Six identical hangers carry a drone's battery shelf below its hub.

- Hub plate above, 2 mm thick; shelf below, 1.2 mm thick. The clear distance between them is 107.5 mm.
- At each end, two M2.5 x 6 screws come through the plate, 8 mm apart.
- Battery load: 90 N in all, at 3 g. Assume that four hangers take it.
- On four of them, a tray guide stands 3.5 mm from the line of the screws.
- The other two stop the battery tray as it is pushed in. It must meet a face 2.5 mm from the line of the screws, 7.5 to 9.5 mm above the shelf.
- Air and cables should be able to pass; mass matters.
- Quantity: 1,800 a year, used outdoors.

Strength is no issue: 90 / 4 = 22.5 N per hanger. Threads and the tray's stop decide the shape.

Screws into both ends call for metal, so this is a flat bar of 6061-T6, milled and anodised. It is 107.5 mm long and 13 mm wide. At 5 mm thick its face lies 2.5 mm from the screw line, where the tray has to stop, and it clears the guide by 1 mm.

Two long windows, 9 mm wide, remove most of the middle and let air through. They leave two strips of 2 x 5 mm, which see about 1 MPa. A 7 mm web with a small eye joins the strips halfway.

The ends stay solid for 9 mm. That holds the M2.5 threads, 5.5 mm deep with their pilot holes below, and most of the tray's edge lands on solid metal.

CAD program (FreeCAD, mm):

```python
"""Upright: one hanger. The origin is halfway up it, midway between the screws; the shelf lies at z = -53.75."""

import FreeCAD as App
import Part
from FreeCAD import Vector
from math import radians, tan

M3, M25 = 3, 2.5
CORE = {M3: 2.5, M25: 2.05}
RUN_OUT = 1.5  # drilled below a blind thread
CARBIDE_TIP, JIG_TIP = 140, 118  # drill points on the machines and in the drill jig
WINDOW_ROUND = 2.1
UPRIGHT_L, UPRIGHT_W, UPRIGHT_T = 107.5, 13, 5
UPRIGHT_END, UPRIGHT_WEB, UPRIGHT_SLOT, UPRIGHT_EYE = 9, 7, 9, 3
UPRIGHT_PITCH, UPRIGHT_THREAD = 8, 5.5


def both(x, y):
    return [(x, y), (-x, y)]


def facing(point, way):
    """A place whose z axis points out of the work, toward a screw's head."""
    return App.Placement(point, App.Rotation(Vector(0, 0, 1), way))


def tapped(d, depth, tip=CARBIDE_TIP):
    """The room of a blind thread that goes down from z = 0, with its pilot hole."""
    r, end = CORE[d] / 2, -depth - RUN_OUT
    point = r / tan(radians(tip / 2))
    thread = Part.makeCylinder(d / 2, depth, Vector(0, 0, -depth))
    pilot = Part.makeCylinder(r, RUN_OUT, Vector(0, 0, end))
    cone = Part.makeCone(0, r, point, Vector(0, 0, end - point))
    return thread.multiFuse([pilot, cone]).removeSplitter()


slot = (UPRIGHT_L - UPRIGHT_WEB) / 2 - UPRIGHT_END
upright = Part.makeBox(UPRIGHT_W, UPRIGHT_T, UPRIGHT_L, Vector(-UPRIGHT_W / 2, -UPRIGHT_T / 2, -UPRIGHT_L / 2))
upright = upright.cut(Part.makeCylinder(UPRIGHT_EYE / 2, UPRIGHT_T, Vector(0, -UPRIGHT_T / 2, 0), Vector(0, 1, 0)))

for z in (UPRIGHT_WEB / 2, -UPRIGHT_WEB / 2 - slot):
    window = Part.makeBox(UPRIGHT_SLOT, UPRIGHT_T, slot, Vector(-UPRIGHT_SLOT / 2, -UPRIGHT_T / 2, z))
    corners = [e for e in window.Edges if e.BoundBox.YLength > UPRIGHT_T / 2]
    upright = upright.cut(window.makeFillet(WINDOW_ROUND, corners))

room = tapped(M25, UPRIGHT_THREAD, JIG_TIP)
for x, _ in both(UPRIGHT_PITCH / 2, 0):
    for s in (-1, 1):
        place = facing(Vector(x, 0, s * UPRIGHT_L / 2), Vector(0, 0, s))
        upright = upright.cut(room.transformed(place.toMatrix()))

result = upright.removeSplitter()
Part.show(result)
```
